This piece carries the free end of a welding positioner's turning frame. Take the spindle axis and the outer face of the column's front plate as datum, plus being outward. The plate is 11.5 mm thick with a 121 mm hole on the axis and six M10 threads on a 250 mm circle, the first level with the axis. Two 10 mm dowels sit on the same circle at 30° and 210°.

A 50 x 90 x 23 mm spherical roller bearing lies from -42 to -19 mm. Its outer ring must be free to float both ways: the frame is held at its far end and grows toward the column as it warms. The spindle is 60 mm across at a 60 x 80 x 8 mm seal, flush at +22 mm; its 170 mm flange turns from +28 mm on. A 90 x 10 mm end cap closes the back. A 40 mm earth brush holder passes through 110 mm below the axis, where the plate has a 42 mm hole, and must be locked there.

Radial load is up to 5 kN. Expect spatter and dust. We need 30 a year.

The seats of bearing, seal and end cap lie round the spindle's axis and only 30 are needed a year, so I turn the housing from C45 bar and zinc plate it. A casting would need a pattern and the same turning.

A 295 mm flange, 22 mm thick, lies on the plate. A 120 mm boss drops through the 121 mm hole and runs back to -64 mm, which leaves 15 mm of wall round the bearing. The 90 mm bore stops at -14 mm, so the bearing can move 5 mm outward. Inward it can move 6 mm before the spindle's flange meets the housing, and the end cap begins 12 mm behind it. This bore is turned to H7 and masked from the zinc: a layer of 8 µm would take 16 µm off it, and the ring might no longer slide. From there a 68 mm opening clears the 60 mm spindle by 4 mm all round and leaves a 6 mm ledge behind the seal.

The six screw holes are 11 mm. The dowel holes go right through, so they can be reamed together with the plate once the housing is in place. The brush holder gets a bored 40 mm hole. An M6 thread runs into it from the rim for a set screw, which can be reached with the housing mounted.

CAD program (CadQuery, mm):

```python
"""Bearing housing."""

import cadquery as cq

LEAD_IN = 0.5
CLEAR = {10: 11}  # ISO 273 medium
BIG_DOWEL = (10, 24)

HOUSING_D, TAIL_FLANGE_T, TAIL_BOSS_D, TAIL_BOSS_L, TAIL_PCD = 295, 22, 120, 64, 250
TAIL_BEARING = (50, 90, 23)
TAIL_SEAL = (60, 80, 8)
BRUSH_R = 110
HOLDER_D = 40

EDGE = 1  # chamfer on the turned corners
SHOULDER_R, SHOULDER_Z = 68 / 2, -14
boss_r, housing_r = TAIL_BOSS_D / 2, HOUSING_D / 2
bearing_r, seal_r = TAIL_BEARING[1] / 2, TAIL_SEAL[1] / 2
seal_z = TAIL_FLANGE_T - TAIL_SEAL[2]

BEARING_HOUSING_PROFILE = [
    # outside, upwards
    (boss_r - EDGE, -TAIL_BOSS_L),
    (boss_r, -TAIL_BOSS_L + EDGE),
    (boss_r, 0),
    (housing_r - EDGE, 0),
    (housing_r, EDGE),
    (housing_r, TAIL_FLANGE_T - EDGE),
    (housing_r - EDGE, TAIL_FLANGE_T),
    # inside, downwards: seal seat, shoulder, bearing seat
    (seal_r + EDGE, TAIL_FLANGE_T),
    (seal_r, TAIL_FLANGE_T - EDGE),
    (seal_r, seal_z),
    (SHOULDER_R + EDGE, seal_z),
    (SHOULDER_R, seal_z - EDGE),
    (SHOULDER_R, SHOULDER_Z + EDGE),
    (SHOULDER_R + EDGE, SHOULDER_Z),
    (bearing_r, SHOULDER_Z),
    (bearing_r, -TAIL_BOSS_L + EDGE),
    (bearing_r + EDGE, -TAIL_BOSS_L),
]

part = (
    cq.Workplane("XZ")
    .polyline(BEARING_HOUSING_PROFILE)
    .close()
    .revolve(360, (0, 0, 0), (0, 1, 0))
)

# flange screws
part = (
    part.faces(">Z")
    .workplane(origin=(0, 0, 0))
    .polarArray(TAIL_PCD / 2, 0, 360, 6)
    .hole(CLEAR[10], TAIL_FLANGE_T)
)

# brush holder bore with its lead-in
part = (
    part.faces(">Z")
    .workplane(origin=(0, 0, 0))
    .center(0, -BRUSH_R)
    .hole(HOLDER_D, TAIL_FLANGE_T)
    .edges(cq.selectors.NearestToPointSelector((0, -BRUSH_R, TAIL_FLANGE_T)))
    .chamfer(LEAD_IN)
)

# dowel holes
part = (
    part.faces(">Z")
    .workplane(origin=(0, 0, 0))
    .polarArray(TAIL_PCD / 2, 30, 360, 2)
    .hole(BIG_DOWEL[0], TAIL_FLANGE_T)
)

# M6 clamping screw, from the rim into the brush holder bore
clamp_screw = (
    cq.Workplane("XZ", origin=(0, -HOUSING_D / 2, TAIL_FLANGE_T / 2))
    .circle(6 / 2)
    .extrude(-((HOUSING_D - HOLDER_D) / 2 - BRUSH_R + 1))
)

result = part.cut(clamp_screw)
```
